Close the rear end of a mobile robot's base; 60 a year, indoors, with the odd knock. Measure from mid-length, centreline and floor, seen from behind.

- The side covers end 289 mm from mid-length. Carry on their shape: 287 mm out at 70 mm height, leaning in 1°, a 12 mm top edge, top at 240 mm.
- Stay inside the bumper, 600 x 950 mm overall.
- M5 threaded spacers end at 237 mm height, at (±245, 320) and (±100, 420).
- A 62 mm scanner head rises through the top at 232 mm right, 403 mm back.
- Posts pass through the top up to 195 mm out and 365 mm back.
- A light 20 mm high, centred at 175 mm, wraps each corner and runs 30 mm past the curve.
- The battery's end plate, 244 mm wide and 72 to 167 mm high, stays open.

Sixty large, thin shells a year suit vacuum forming: one simple mould, with the openings routed afterward. The finished wall is 3 mm ABS, painted, which takes knocks and fills the space between spacers and top face. Form two covers as one hood, open ends together, and saw them apart; alone, each would need a fourth wall on the mould, and the sheet would stretch to about 3.5 times the footprint. The hood has about 2.5 times the area of its footprint, so a 3 mm sheet would thin to 1.2 mm on average; start with 8 mm sheet to leave about 3 mm.

The required shape already suits the mould. The 1° lean is the draft, the top edge has 12 mm radius and the vertical corners 65 mm. The shell is open toward mid-length and below, so nothing locks it on the mould. It starts 290 mm from mid-length, 1 mm from the side covers.

The openings leave small gaps: 2 mm round the scanner head, 3 mm outside the posts, and 2 mm beside and 3 mm above the end plate. That last opening runs out through the lower edge, so the cover can be lifted off with the battery in place.

The four screw holes are 6.6 mm. A 0.5 mm spot face levels the formed sheet under each head.

CAD program (CadQuery, mm):

```python
"""Rear cover. Zero is at mid-length, on the centreline and the floor; -y points to the rear, +x to the right as seen from behind."""

import math
import cadquery as cq

BASE_W, BASE_L, BASE_R, SKIRT_Z, BASE_TOP, BASE_EDGE_R = 574, 924, 65, 70, 240, 12
COVER_T = 3
COVER_DRAFT = 1
COVER_SPLIT = 290
LIGHT_Z, LIGHT_H, LIGHT_REACH = 175, 20, 30
SCANNER_AT = (232, -403)
SCANNER_D = 62
POST_X = 175
POST_Y = 345
POST = 40
CORNER_X, CORNER_Y = BASE_W / 2 - BASE_R, BASE_L / 2 - BASE_R
SPOT_FACE = 0.5  # levels the formed sheet under a screw head
COVER_STANDS = [(-245, -320), (245, -320), (-100, -420), (100, -420)]


def drill(places, d, depth):
    """Cutters for round holes, down from the top of the cover."""
    return cq.Workplane("XY", origin=(0, 0, BASE_TOP)).pushPoints(places).circle(d / 2).extrude(-depth)


HATCH_X = 122
HATCH_TOP = 167


def hood(inset, under=0):
    """The shape that all four covers are cut from, inset from its outside; it runs on by under below the skirt."""
    slope = math.tan(math.radians(COVER_DRAFT))
    grow = under * slope - inset
    height = BASE_TOP - inset - SKIRT_Z + under

    def section(more):
        return cq.Sketch().rect(BASE_W + 2 * more, BASE_L + 2 * more).vertices().fillet(BASE_R + more).reset()

    return (
        cq.Workplane("XY", origin=(0, 0, SKIRT_Z - under))
        .placeSketch(section(grow), section(grow - height * slope).moved(cq.Location(cq.Vector(0, 0, height))))
        .loft(ruled=True)
        .faces(">Z")
        .edges()
        .fillet(BASE_EDGE_R - inset)
    )


def corner_frame(side):
    """At the centre of a rear corner's radius: z points out along the diagonal, y up."""
    return cq.Plane(origin=(side * CORNER_X, -CORNER_Y, LIGHT_Z), xDir=(1, side, 0), normal=(side, -1, 0))


def light_slot(side):
    return (
        cq.Workplane(corner_frame(side))
        .slot2D((BASE_R + LIGHT_REACH) * math.sqrt(2), LIGHT_H)
        .extrude(BASE_R + 1)
    )


def slot_opening():
    return (
        cq.Workplane("XY", origin=(0, 0, BASE_TOP))
        .rect(2 * (POST_X + POST / 2 + 3), 2 * (POST_Y + POST / 2 + 3))
        .extrude(-BASE_EDGE_R)
        .edges("|Z")
        .fillet(6)
    )


def end_cover_blank():
    """As formed and trimmed."""
    rear = cq.Workplane("XZ", origin=(0, -COVER_SPLIT, 0)).rect(2 * BASE_W, 2 * BASE_L).extrude(BASE_L)
    cover = (
        hood(0)
        .cut(hood(COVER_T, 1))
        .intersect(rear)
        .cut(slot_opening())
        .cut(drill([SCANNER_AT], SCANNER_D + 4, COVER_T + 2))
        .cut(drill(COVER_STANDS, 6.6, COVER_T))
        .cut(drill(COVER_STANDS, 10, SPOT_FACE))
    )
    for side in (-1, 1):
        cover = cover.cut(light_slot(side))
    return cover


def hatch_opening():
    bottom, top = SKIRT_Z - 12, HATCH_TOP + 3
    return (
        cq.Workplane("XZ", origin=(0, -BASE_L / 2, (bottom + top) / 2))
        .rect(2 * (HATCH_X + 2), top - bottom)
        .extrude(-8)
        .faces(">Z")
        .edges("|Y")
        .fillet(5)
    )


result = end_cover_blank().cut(hatch_opening())
```
